Where the cable enters a small actuator, a removable cover must protect two plugs and their looped wires, which stand up to 8.8 mm above the housing's flat top 3 mm from its middle, and 8 mm at the sides; 5,000 a year, kept clear of dry chips. From the centre of its four M2 threads, spaced 21.5 mm lengthwise and 16 mm across and tapped 2.9 mm deep, the wires reach 10 mm forward and 7 mm to each side, and a 12 mm wide slot in the housing runs from 5.1 mm back to its end at 15 mm; from 10.8 mm back, the rear cover's tongue fills it to 0.5 mm below the top. A channel 11.2 mm wide and 0.5 mm deep runs along the top. The cable lies 5 mm above the top and leaves to the rear through a rubbery neck, 8 mm wide and 1.55 mm long, with a 9.6 mm flange inside that passes on a 30 N pull; the cover may be 17 mm high and 28 mm wide.

A hollow shell with a notch and screw towers suits injection moulding. PC-ABS V0 is tough in thin walls and resists flame beside wiring.

The box measures 28 x 22.5 x 10.2 mm with 1.2 mm walls, so the crowned roof leaves 9 mm inside along the middle, and 8.6 mm at 7 mm to each side, where the wire loops are lower. The walls lean 2 degrees to leave the mould.

M2 x 10 screws seat 7.7 mm up, in bores that sink their heads below the roof, and reach 2.3 mm into the housing. The towers are cored out below the seats to keep the plastic thin.

The rear notch is 7.7 mm wide, 0.3 mm less than the neck, so it grips and closes around it. The cable's flange bears on the wall beside the notch. A tongue at the front fills the channel, and two small feet shut the housing's slot on either side of the neck.

CAD program (CadQuery, mm):

```python
"""Cable box. Stands on z = 0, with x along the actuator."""

import math
import cadquery as cq

CHANNEL_W, CHANNEL_FLOOR_W, CHANNEL_DEPTH = 11.2, 9.8, 0.5
SMALL_CLEAR = 2.4
TAB_W = 11.5
TAB_SLOT_W = TAB_W + 0.5
TONGUE_W = TAB_SLOT_W - 0.3
BOX_LEN = 28
BOX_W = 22.5
BOX_H = 10.2
BOX_R = 0.8
BOX_EDGE = 0.3
BOX_DRAFT = 2
CROWN_R = 65
BOX_SCREW_PITCH, BOX_BORE_D, BOX_SEAT_H = (21.5, 16), 4.4, 7.7
BOX_WALL, BOX_BOSS_D, BOX_CORE_D, BOX_SEAT_T = 1.2, 5.6, 3.7, 1.5
DRAFT, ROOT_R = 1, 0.4  # of mouldings
CABLE_H = 5
NECK_D = 8
NECK_SQUEEZE = 0.3


def row(count, pitch):
    return [(k - (count - 1) / 2) * pitch for k in range(count)]


BOX_SCREWS = [(x, y) for x in row(2, BOX_SCREW_PITCH[0]) for y in row(2, BOX_SCREW_PITCH[1])]


def channel_section(play=0):
    """The channel in a face that lies at y = 0 and looks up."""
    top, floor, depth = CHANNEL_W / 2 - play, CHANNEL_FLOOR_W / 2 - play, CHANNEL_DEPTH - play
    return [(top, 0), (-top, 0), (-floor, -depth), (floor, -depth)]


def crown(drop):
    """What lies under the box's curved roof, lowered by drop."""
    return cq.Workplane("YZ", origin=(-BOX_LEN, 0, BOX_H - CROWN_R)).circle(CROWN_R - drop).extrude(2 * BOX_LEN)


def box_room():
    """The hollow of the cable box, with the notch for the strain relief and the screw holes."""
    outline = cq.Sketch().rect(BOX_LEN - 2 * BOX_WALL, BOX_W - 2 * BOX_WALL).vertices().fillet(BOX_R)
    bosses = (
        cq.Sketch()
        .rarray(BOX_SCREW_PITCH[0] + BOX_BOSS_D, BOX_SCREW_PITCH[1] + BOX_BOSS_D, 2, 2)
        .rect(2 * BOX_BOSS_D, 2 * BOX_BOSS_D)
        .reset()
        .vertices()
        .fillet(BOX_BOSS_D / 2)
    )
    notch = arch(NECK_D - NECK_SQUEEZE, CABLE_H, 0, cq.Plane.named("YZ", (BOX_LEN / 2 - 2 * BOX_WALL, 0, 0)))
    core = cq.Solid.makeCone(BOX_CORE_D / 2, BOX_CORE_D / 2 - 0.1, BOX_SEAT_H - BOX_SEAT_T)
    screws = cq.Workplane("XY").pushPoints(BOX_SCREWS)
    return (
        cq.Workplane("XY")
        .placeSketch(outline)
        .extrude(BOX_H, taper=BOX_DRAFT)
        .intersect(crown(BOX_WALL))
        .faces(">Z")
        .edges()
        .fillet(ROOT_R)
        .cut(cq.Workplane("XY").placeSketch(bosses).extrude(BOX_H, taper=-DRAFT))
        .union(notch.extrude(3 * BOX_WALL))
        .union(screws.eachpoint(lambda loc: core.moved(loc)))
        .union(screws.circle(SMALL_CLEAR / 2).extrude(BOX_SEAT_H))
    )


def arch(width, centre, foot, plane):
    """A half circle about that height, on drafted legs down to foot."""
    splay = (centre - foot) * math.tan(math.radians(DRAFT))
    return (
        cq.Workplane(plane)
        .moveTo(width / 2, centre)
        .threePointArc((0, centre + width / 2), (-width / 2, centre))
        .lineTo(-width / 2 - splay, foot)
        .lineTo(width / 2 + splay, foot)
        .close()
    )


box = (
    cq.Workplane("XY")
    .placeSketch(cq.Sketch().rect(BOX_LEN, BOX_W).vertices().fillet(BOX_R))
    .extrude(BOX_H + 1, taper=BOX_DRAFT)
    .intersect(crown(0))
    .faces(">Z")
    .edges()
    .fillet(BOX_EDGE)
    .cut(box_room())
)

# the tongue that shuts the body's channel
tongue = cq.Workplane("YZ", origin=(-BOX_LEN / 2, 0, 0)).polyline(channel_section(play=0.15)).close().extrude(BOX_WALL)

foot = (TONGUE_W - NECK_D) / 2 - 0.1  # two feet shut the body's slot beside the strain relief
feet = (
    cq.Workplane("XY", origin=((BOX_LEN - BOX_WALL) / 2, 0, 0))
    .rarray(1, TONGUE_W - foot, 1, 2)
    .rect(BOX_WALL, foot)
    .extrude(-(CHANNEL_DEPTH - 0.1))
)

bore = cq.Solid.makeCone(BOX_BORE_D / 2 - 0.05, BOX_BORE_D / 2, BOX_H - BOX_SEAT_H)
bores = (
    cq.Workplane("XY")
    .pushPoints([(x, y, BOX_SEAT_H) for x, y in BOX_SCREWS])
    .eachpoint(lambda loc: bore.moved(loc))
)

result = box.union(tongue).union(feet).cut(bores)
```
